Between a small gearmotor and the turning head of a phone stand sits a coupling that must drive the head, yet slip when someone forces it round.

Datum: the lower end face of the head's hollow journal, on the axis, up positive.
- Motor shaft: 5 mm, with flats 3 mm apart from −1.9 to +4.1 mm. The motor's boss ends at −2.3 mm.
- Journal: ABS, about 14 mm outside at its end, 10.5 mm bore. From +13 to +16.7 mm the bore is 6.3 mm.
- A wave spring (9 to 11.4 mm) sits on the head at +15 mm. It gives 40 N when 2.4 mm high, under a loose 12 mm washer.
- A 2.6 × 8 mm tapping screw goes in from above.
- Drive 0.072 N m without slip; slip at about 0.11 N m.
- No adjustment in assembly. 100,000 a year.

Acetal slides on ABS without grease, and moulding gives the flatted socket at no extra cost.

A flange 13.4 mm across and 1.5 mm thick bears up against the journal's end. The contact ring has a mean radius of 6.0 mm, and the wave spring rubs at 5.1 mm. With a mean friction coefficient of 0.25, 40 N × 0.25 × 11.1 mm gives 0.11 N m; the true coefficient has to be tested.

A 6 mm stub rises to +17.4 mm. The screw pulls the washer down on to it, which fixes the spring at 2.4 mm and so sets the force without adjustment. A 10 mm body centres the hub in the journal's bore.

The socket is 6.2 mm deep, holds 5.6 mm of the shaft's flats, and has 0.05 mm of play to slide on.

The model, in build123d:

```python
"""Friction hub. Keyed to the shaft. Its flange drives the journal's end, and slips when the head is forced.

z runs up from the desk; the journal's lower end face, the brief's datum, is at z = 54.5.
"""

from math import radians, tan
from build123d import *

DRAFT, FINE = 1.0, 0.6  # degrees on walls; on ribs, bosses and guides
ROOT_FILLET = 0.5  # inside corners
LARGE_PILOT = 2.0
LARGE_DEPTH = 8
STUB_D = 6
WAVE_GAP = 2.4
SHAFT_D = 5
SHAFT_FLATS = 3
SHAFT_PLAY = 0.05
JOURNAL_Z = 54.5
TABLE_Z = 69.5
HUB_Z, HUB_D, HUB_FLANGE_D, HUB_TOP, HUB_SOCKET = 53, 10, 13.4, 60.5, 6.2


def lean(height, angle=FINE):
    return height * tan(radians(angle))


def level(z):
    return Plane.XY.offset(z)


def peg(d, root, tip, draft=FINE, mode=Mode.ADD):
    """A round boss or cored hole, d across at the height root, that narrows toward tip."""
    height = abs(tip - root)
    radii = (d / 2, d / 2 - lean(height, draft))[:: 1 if tip > root else -1]
    with Locations((0, 0, (root + tip) / 2)):
        Cone(*radii, height, mode=mode) if draft else Cylinder(d / 2, height, mode=mode)


def bore(d, mouth, floor, draft=0):
    peg(d, mouth, floor, draft, Mode.SUBTRACT)


def lead_in(d, mouth, way, size=0.3):
    """A chamfer at the mouth of a hole that runs up (1) or down (-1) from there."""
    bore(d + 2 * size, mouth, mouth + way * (size + 0.1), 45)


def corners(builder, z, *radii):
    """The level edges at the height z; with radii, only the circles of those sizes."""
    flat = [e for e in builder.edges() if all(abs((e @ t).Z - z) < 0.001 for t in (0, 0.3, 0.7))]
    return [e for e in flat if not radii or e.geom_type == GeomType.CIRCLE and any(abs(e.radius - r) < 0.15 for r in radii)]


def flatted(play, plane):
    """Section of the gearmotor's shaft."""
    with BuildSketch(plane) as section:
        Circle((SHAFT_D + play) / 2)
        Rectangle(2 * SHAFT_D, SHAFT_FLATS + play, mode=Mode.INTERSECT)
    return section.sketch


top = TABLE_Z + WAVE_GAP
with BuildPart() as hub:
    peg(HUB_FLANGE_D, JOURNAL_Z, HUB_Z, DRAFT)
    peg(HUB_D + 0.2, JOURNAL_Z, HUB_TOP)
    peg(STUB_D + 0.1, HUB_TOP, top)
    chamfer(hub.faces().sort_by(Axis.Z)[-1].edges(), 0.3)
    fillet(corners(hub, HUB_TOP, STUB_D / 2), 2 * ROOT_FILLET)
    extrude(flatted(SHAFT_PLAY, level(HUB_Z)), amount=HUB_SOCKET, mode=Mode.SUBTRACT)
    chamfer(hub.faces().sort_by(Axis.Z)[0].inner_wires()[0].edges(), 0.3)
    bore(LARGE_PILOT, top, top - LARGE_DEPTH)
    lead_in(LARGE_PILOT, top, -1)

result = hub.part
```
